In a powered prosthetic ankle, this part lets the actuator's lower clevis tilt slightly, so that the controller can sense floor contact. Measured from the ankle axis along the foot, it is held on a flat seat from 8 mm ahead backwards, by M5 screws 3 mm ahead and 11 mm behind and a 4 mm dowel 4 mm behind. The clevis holds it from 42 mm ahead onwards, with a 4 mm dowel at 46.5 mm and two M3 screws at 50 mm, 4.5 mm either side of centre.

The actuator acts on a pin 63 mm ahead. A vertical force there of 100 to 150 N should tilt the clevis by 1.25°, where stops take over. The dowels also pass up to 2.1 kN along the part. Inside the clevis there is 8.65 mm of room either side of centre. Five are needed a year, for indoor use near sweat.

A flat leaf does this with no joints to wear. I cut it by laser from 3 mm hardened and tempered spring steel, with no bends, and ream the two dowel holes to 4 mm with a carbide reamer. The laser leaves a brittle skin in which cracks start, so I cut each long edge 0.2 mm oversize, grind it lengthwise to the 17 mm width and round its corners slightly.

The free length is 42 − 8 = 34 mm. At 17 × 3 mm, EI is 205,000 × 17 × 3³ / 12 = 7.8 × 10⁶ N mm². A force of 132 N at the pin then gives 132 × (55 × 34 − 34² / 2) / 7.8 × 10⁶ = 0.022 rad, or 1.25°. The stress at the root is 132 × 55 × 6 / (17 × 3²) = 285 MPa, modest for spring steel that bends at every step. That holds only while the leaf is free of rust: sweat pits bare spring steel, which then cracks at a much lower stress. So the leaf is blackened and oiled. At each service it is taken out, since its clamp hides the root, then oiled again, or replaced if it shows any pits.

The 2.1 kN push bears on each dowel hole with 2100 / (4 × 3) = 175 MPa. The screw holes are 5.5 and 3.4 mm, so the screws only clamp and the dowels locate. The 17 mm width leaves 0.15 mm each side in the clevis, and the corners have 2.5 mm radii.

The model, in FreeCAD:

```python
"""Series spring."""

import FreeCAD as App
import Part
from FreeCAD import Vector

LEAF_T = 3
LEAF_W = 17
LEAF_ENDS_Y = (-54, 16)
LEAF_R = 2.5
CLAMP_SCREWS_Y = (-3, 11)
CLEVIS_SCREWS_Y = -50
CLEVIS_SCREW_X = 4.5
ROOT_DOWEL_Y = 4
CLEVIS_DOWEL_Y = -46.5
LEAF_DOWEL_D = 4
CLEARANCE = {1.6: 1.8, 2: 2.2, 2.5: 2.7, 3: 3.4, 4: 4.5, 5: 5.5}


def leaf_holes():
    return [((0, y), CLEARANCE[5]) for y in CLAMP_SCREWS_Y] + [((side * CLEVIS_SCREW_X, CLEVIS_SCREWS_Y), CLEARANCE[3]) for side in (-1, 1)]


leaf = Part.makeBox(LEAF_W, LEAF_ENDS_Y[1] - LEAF_ENDS_Y[0], LEAF_T, Vector(-LEAF_W / 2, LEAF_ENDS_Y[0], 0))
corners = [e for e in leaf.Edges if abs(e.CenterOfMass.z - LEAF_T / 2) < 1e-6]
leaf = leaf.makeFillet(LEAF_R, corners)

holes = leaf_holes() + [((0, y), LEAF_DOWEL_D) for y in (ROOT_DOWEL_Y, CLEVIS_DOWEL_Y)]
for (x, y), d in holes:
    leaf = leaf.cut(Part.makeCylinder(d / 2, LEAF_T + 2, Vector(x, y, -1)))

result = leaf
Part.show(result)
```
